- Fixed axle through a track unit, with a free-running wheel on each end. 400 a year.
- Datum: the unit's middle plane.
- Frame: two 4 mm plates, inner faces at ±40 mm, with 15.3 mm holes. The axle also holds them apart.
- Outside each plate: a 4 mm spacer ring, then a wheel from 48 to 74 mm, on two bearings of 15 mm bore. Their inner rings must be clamped, and the wheels must come off by hand.
- Close by: in some places a sprung wheel, 40 mm wide and centred on the datum, rises until its rim is 9.9 mm from the axle's centre line.
- Load: 600 N on each wheel when the loaded machine comes down on its nose.
- Mud and water.

The rising wheel decides the middle. A plain 20 mm bar would touch it, so I waist the axle to 15 mm over ±23 mm, which leaves 2.4 mm. The 20 mm diameter returns beyond 29 mm, and its shoulders at ±40 mm set the frame plates apart.

The journals are 14.99 mm, so that bearings slide on and off. An M12 thread on each end takes a washer and lock nut, which clamp rings, spacer and plate against the shoulder. It starts 1.5 mm inside the wheel's outer face, so its run-out lies under the washer and the nut pulls on the bearing.

Bending is the same all along the middle: 600 N × 19 mm = 11,400 N mm, or 34 MPa in 15 mm. C45 leaves plenty for shocks. It is turned, then chemically nickel-plated all over, because bare journals would rust in the wet and hold the bearings fast. A layer of 0.01 mm adds 0.02 mm to the diameter, so the journals are turned to 14.97 mm and come out at 14.99 mm.

The part in CadQuery (millimetres):

```python
"""Wheel axle."""

import cadquery as cq

RIM_W = 26
WHEEL_BEARING = (15, 35, 11, 21.4)
JOURNAL = WHEEL_BEARING[0] - 0.01  # g6: the wheels slide off their axles
SPACER_L = 4
FRAME_V, FRAME_T = 40, 4  # two plates inside each track
FRAME_OUT = FRAME_V + FRAME_T
RIM_V = FRAME_OUT + SPACER_L  # inner face of the wheels at the edges
NUT_V = RIM_V + RIM_W
AXLE_THREAD, AXLE_END = 12, NUT_V + 18
JOURNAL_END = NUT_V - 1.5  # the thread runs out under the washer
PIVOT_D = 20
WAIST_D, WAIST_V, WAIST_RAMP = 15, 23, 6  # in some places a sprung wheel rises close to the axle
EDGE, THREAD_EDGE = 0.4, 1  # chamfers

# (r, z) from the waist up to the end of the axle
WHEEL_AXLE = [
    (WAIST_D / 2, WAIST_V),
    (PIVOT_D / 2, WAIST_V + WAIST_RAMP),
    (PIVOT_D / 2, FRAME_V - EDGE),
    (PIVOT_D / 2 - EDGE, FRAME_V),
    (JOURNAL / 2, FRAME_V),
    (JOURNAL / 2, JOURNAL_END - EDGE),
    (JOURNAL / 2 - EDGE, JOURNAL_END),
    (AXLE_THREAD / 2, JOURNAL_END),
    (AXLE_THREAD / 2, AXLE_END - THREAD_EDGE),
    (AXLE_THREAD / 2 - THREAD_EDGE, AXLE_END),
    (0, AXLE_END),
]
OTHER_END = [(r, -z) for r, z in reversed(WHEEL_AXLE)]

axle = (
    cq.Workplane("XZ")
    .polyline(OTHER_END + WHEEL_AXLE)
    .close()
    .revolve(360, (0, 0, 0), (0, 1, 0))
)

result = axle
```
